Housing of a two-jaw lathe chuck, 600 a year. Depths run from its front face.
- Guides two opposed jaw carriers, outer ends at 103 mm radius, moving 3.7 mm inward. Neck 34.96 wide; ribs 58 wide, 17.52 to 33.48 deep, their outer ends bevelled from the neck to 2.5 mm back at the corners; pad 26 wide to 35.5; hook web 12 wide with 3 mm root radii, to 64 deep and 73 mm radius.
- Guides a plunger, 115.96 diameter, and stops its front at 28 deep.
- Front cover: flange 79.8 x 6.5, sleeve 55.8, four M5 on 68.
- Rear adapter: 169.98 diameter, front face at 86, entering 5 mm; four M6 on 150.
- Six M12 spindle bolts on 133.4, at 60, 90 and 120 degrees from the jaw line and opposite.
- Each jaw tips with 2 kN m; 5,000 rpm; coolant, daily grease.
- Swing limit 260 mm.

The body needs hard, accurate ways on a tough core, so I use 42CrMo4: a tempered forging, turned, slotted, nitrided and ground.

- The rim is 210 mm across, which covers the carriers' ends by 2 mm in the middle. The ribs' bevelled corners, 100.5 mm out and 29 mm aside, lie at 104.6 mm radius, so the rim covers them by only 0.4 mm.
- The T-shaped guideways have a 35 mm neck and are 60 mm wide and 16 mm high below. The lips over the ribs are 17.5 mm thick, or 11 mm beneath the cover, to take the tipping moment. The ways run right across, so a T-slot cutter can pass through.
- The hook pocket is 22 mm wide and ends at 80 mm radius. A carrier therefore goes in from behind and cannot leave outward.
- The plunger's bore is plain and round, 116 mm, with an undercut at its front for the grinding wheel. The bolt holes leave 66.7 - 6.5 - 58 = 2.2 mm of wall beside it, and 1.7 mm at the undercut.
- Bolt heads sink 14 mm, below the face.
- Two opposite M10 holes take a lifting eye and keep the balance.

CAD program (FreeCAD, mm):

```python
"""Body. Origin: the middle of the face."""

import FreeCAD as App
import Part
from FreeCAD import Vector
from math import cos, radians, sin

STROKE = 16
EDGE, LEAD_IN = 0.5, 1
PITCH = {4: 0.7, 5: 0.8, 6: 1, 8: 1.25, 10: 1.5, 12: 1.75, 60: 2}
CORE = {4: 3.3, 5: 4.2, 6: 5, 8: 6.8, 10: 8.5, 12: 10.2, 60: 58}
CLEAR = {5: 5.5, 6: 6.6, 8: 9, 12: 13}
TAP_RUNOUT = 3  # pitches of drilled hole under a blind thread
BODY_D, BODY_L, RIM_CHAMFER = 210, 91, 2.5
RING_DS, RING_DEPTH = (97, 162), 0.5  # V-grooves in the face
BOLT_M, BOLT_PCD, BOLT_CBORE, BOLT_SINK = 12, 133.4, 20, 14  # A2-6 bolt circle, ISO 702-1
BOLT_ANGLES = (60, 90, 120, 240, 270, 300)
FACE_ANGLES = (60, 120, 240, 300)  # work stop holes and cover screws
STOP_M, STOP_PCD, STOP_THREAD, STOP_MOUTH = 8, 176, 16, 10
EYE_M, EYE_Z, EYE_THREAD, EYE_MOUTH = 10, -BODY_L / 2, 18, 12  # for an ISO 3266 eye
RECESS_D, RECESS_DEPTH = 170, 5  # standard recess of an 8 inch power chuck
UNDERCUT_W, UNDERCUT_DEPTH = 3, 0.5  # wheel run-out in the plunger's bore
NECK_W, WAY_W, WAY_TOP, WAY_FLOOR, LIP_CHAMFER = 35, 60, -17.5, -33.5, 2.5
CHANNEL_W, CHANNEL_FLOOR = 28, -36.5
POCKET_W, POCKET_R, POCKET_FLOOR = 22, 80, -66  # room for the hook's gusset
COVER_D = 80
COVER_T = 6.5
COVER_M = 5
COVER_PCD = 68
COVER_THREAD = 6.5
SLEEVE_D = 56
PLUNGER_D = 116
PLUNGER_L = 42
PLUNGER_Z = -BODY_L + RECESS_DEPTH + STROKE + PLUNGER_L
ADAPTER_M, ADAPTER_PCD, ADAPTER_ANGLES = 6, 150, (30, 150, 210, 330)
ADAPTER_THREAD = 12
DOWN = Vector(0, 0, -1)


def circle_of(pcd, angles, z=0):
    return [Vector(pcd / 2 * cos(radians(a)), pcd / 2 * sin(radians(a)), z) for a in angles]


def stepped_hole(radius, depth, bore_radius, bore_depth):
    hole = Part.makeCylinder(radius, depth, Vector(), DOWN)
    return hole.fuse(Part.makeCylinder(bore_radius, bore_depth, Vector(), DOWN))


def tapped_hole(m, depth):
    return stepped_hole(CORE[m] / 2, depth + TAP_RUNOUT * PITCH[m], m / 2, depth)


def countersink(mouth):
    return Part.makeCone(mouth / 2, 0, mouth / 2, Vector(), DOWN)


# turned shape, as radius and z
profile = [(SLEEVE_D / 2, PLUNGER_Z), (SLEEVE_D / 2, -COVER_T), (COVER_D / 2, -COVER_T), (COVER_D / 2, 0)]
for d in RING_DS:
    profile += [(d / 2 - RING_DEPTH, 0), (d / 2, -RING_DEPTH), (d / 2 + RING_DEPTH, 0)]
profile += [
    (BODY_D / 2 - RIM_CHAMFER, 0),
    (BODY_D / 2, -RIM_CHAMFER),
    (BODY_D / 2, -BODY_L + LEAD_IN),
    (BODY_D / 2 - LEAD_IN, -BODY_L),
    (RECESS_D / 2 + LEAD_IN, -BODY_L),
    (RECESS_D / 2, -BODY_L + LEAD_IN),
    (RECESS_D / 2, -BODY_L + RECESS_DEPTH),
    (PLUNGER_D / 2, -BODY_L + RECESS_DEPTH),
    (PLUNGER_D / 2, PLUNGER_Z - UNDERCUT_W),
    (PLUNGER_D / 2 + UNDERCUT_DEPTH, PLUNGER_Z - UNDERCUT_W),
    (PLUNGER_D / 2 + UNDERCUT_DEPTH, PLUNGER_Z),
]
points = [Vector(r, 0, z) for r, z in profile]
body = Part.Face(Part.makePolygon(points + points[:1])).revolve(Vector(), Vector(0, 0, 1), 360)

# both guideways, in line
half = [
    (NECK_W / 2 + EDGE, 0),
    (NECK_W / 2, -EDGE),
    (NECK_W / 2, WAY_TOP + LIP_CHAMFER),
    (NECK_W / 2 + LIP_CHAMFER, WAY_TOP),
    (WAY_W / 2, WAY_TOP),
    (WAY_W / 2, WAY_FLOOR),
    (CHANNEL_W / 2, WAY_FLOOR),
    (CHANNEL_W / 2, CHANNEL_FLOOR),
]
points = [Vector(-BODY_D, y, z) for y, z in half] + [Vector(-BODY_D, -y, z) for y, z in reversed(half)]
ways = Part.Face(Part.makePolygon(points + points[:1])).extrude(Vector(2 * BODY_D, 0, 0))
body = body.cut(ways)

r, x = POCKET_W / 2, POCKET_R - POCKET_W / 2
a, b = Vector(-x, -r, CHANNEL_FLOOR), Vector(x, -r, CHANNEL_FLOOR)
c, d = Vector(x, r, CHANNEL_FLOOR), Vector(-x, r, CHANNEL_FLOOR)
slot = Part.Wire([
    Part.LineSegment(a, b).toShape(),
    Part.Arc(b, Vector(POCKET_R, 0, CHANNEL_FLOOR), c).toShape(),
    Part.LineSegment(c, d).toShape(),
    Part.Arc(d, Vector(-POCKET_R, 0, CHANNEL_FLOOR), a).toShape(),
])
body = body.cut(Part.Face(slot).extrude(Vector(0, 0, POCKET_FLOOR - CHANNEL_FLOOR)))

bolt_hole = stepped_hole(CLEAR[BOLT_M] / 2, BODY_L, BOLT_CBORE / 2, BOLT_SINK)
bolt_hole = bolt_hole.fuse(countersink(BOLT_CBORE + 2 * EDGE))
holes = [bolt_hole.translated(p) for p in circle_of(BOLT_PCD, BOLT_ANGLES)]

stop_hole = tapped_hole(STOP_M, STOP_THREAD).fuse(countersink(STOP_MOUTH))
holes += [stop_hole.translated(p) for p in circle_of(STOP_PCD, FACE_ANGLES)]

cover_hole = tapped_hole(COVER_M, COVER_THREAD)
holes += [cover_hole.translated(p) for p in circle_of(COVER_PCD, FACE_ANGLES, -COVER_T)]

adapter_hole = tapped_hole(ADAPTER_M, ADAPTER_THREAD).rotated(Vector(), Vector(1, 0, 0), 180)
holes += [adapter_hole.translated(p) for p in circle_of(ADAPTER_PCD, ADAPTER_ANGLES, RECESS_DEPTH - BODY_L)]

eye_hole = tapped_hole(EYE_M, EYE_THREAD).fuse(countersink(EYE_MOUTH))
for s in (1, -1):
    turned = eye_hole.rotated(Vector(), Vector(1, 0, 0), -90 * s)
    holes.append(turned.translated(Vector(0, s * BODY_D / 2, EYE_Z)))

for hole in holes:
    body = body.cut(hole)

result = body.removeSplitter()
Part.show(result)
```
